- Anchors a cable bundle where it comes out of the hollow roll axis of a robot's forearm, so that the twist stays behind this point.
- Datum: the roll axis, and a flat ring face square to it, 104 mm across; the room ahead is no narrower.
- The face has M6 screws on an 88 mm circle, every 30°, whose heads can clamp a thin part.
- The cables come through a tube of 41 mm bore, whose mouth opens to 50 mm at the face.
- The bundle is about 15 mm thick and should be held 20 to 35 mm ahead of the face, close to the tube's wall. A torch cable of about 22 mm passes beside it and must stay free.
- The axis rolls ±190°. A fitter may tug the bundle with 100 N.
- Edges must not cut cables. 1500 a year.

The bundle needs a fixed point beside the bore that leaves the bore itself open. A small angle of 2 mm steel does this: one leg under two neighbouring ring screws, the other standing up along the cables.

The upright leg stands 25 mm from the axis, level with the tube's mouth, so it takes nothing from the torch cable's room. It is 36 mm high. Two slots, 3 × 9 mm and 10 apart, take a cable tie 26 mm above the face.

The foot reaches out to 49 mm and is 34 wide. Its corners lie at 51.9 mm, just inside the 52 mm ring face, so it can't grow. Two 6.6 mm holes fit screws 30° apart.

A 100 N tug at 26 mm bends the leg's foot with 2600 / 22.7 = 115 MPa, half of what S235 bears. The blank is laser cut, tumbled to round its edges, bent once at 2 mm inside radius and zinc plated.

The part in CadQuery (millimetres):

```python
"""Tie bracket."""

import math
import cadquery as cq

CLEAR = {3: 3.4, 4: 4.5, 5: 5.5, 6: 6.6, 8: 9, 10: 11, 12: 13}
J4_REDUCER = {"out_circle": 88, "out_screws": 12}
CLAMP_THICK = 2
TIE_BRACKET = (25, 49, 34)
ROOT_TIE_AT = 26
ABOVE_TIE = 10


def polar(radius, angle, centre=(0, 0)):
    return centre[0] + radius * math.cos(math.radians(angle)), centre[1] + radius * math.sin(math.radians(angle))


TIE_BRACKET_SPOTS = [polar(J4_REDUCER["out_circle"] / 2, side * 180 / J4_REDUCER["out_screws"]) for side in (-1, 1)]
TIE_SLOTS = [(x, ROOT_TIE_AT) for x in (-5, 5)]
tie_at = ROOT_TIE_AT

(inner, outer, wide), high, t = TIE_BRACKET, tie_at + ABOVE_TIE, CLAMP_THICK
bend = (inner + 2 * t, 2 * t)

bracket = (
    cq.Workplane("XZ")
    .moveTo(inner + 2 * t, 0)
    .lineTo(outer, 0)
    .lineTo(outer, t)
    .lineTo(inner + 2 * t, t)
    .threePointArc(polar(t, 225, bend), (inner + t, 2 * t))
    .lineTo(inner + t, high)
    .lineTo(inner, high)
    .lineTo(inner, 2 * t)
    .threePointArc(polar(2 * t, 225, bend), (inner + 2 * t, 0))
    .close()
    .extrude(wide / 2, both=True)
)

holes = cq.Workplane("XY").pushPoints(TIE_BRACKET_SPOTS).circle(CLEAR[6] / 2).extrude(t)
slots = cq.Workplane("YZ", origin=(inner, 0, 0)).pushPoints(TIE_SLOTS).slot2D(9, 3, 90).extrude(t)

result = bracket.cut(holes).cut(slots)
```
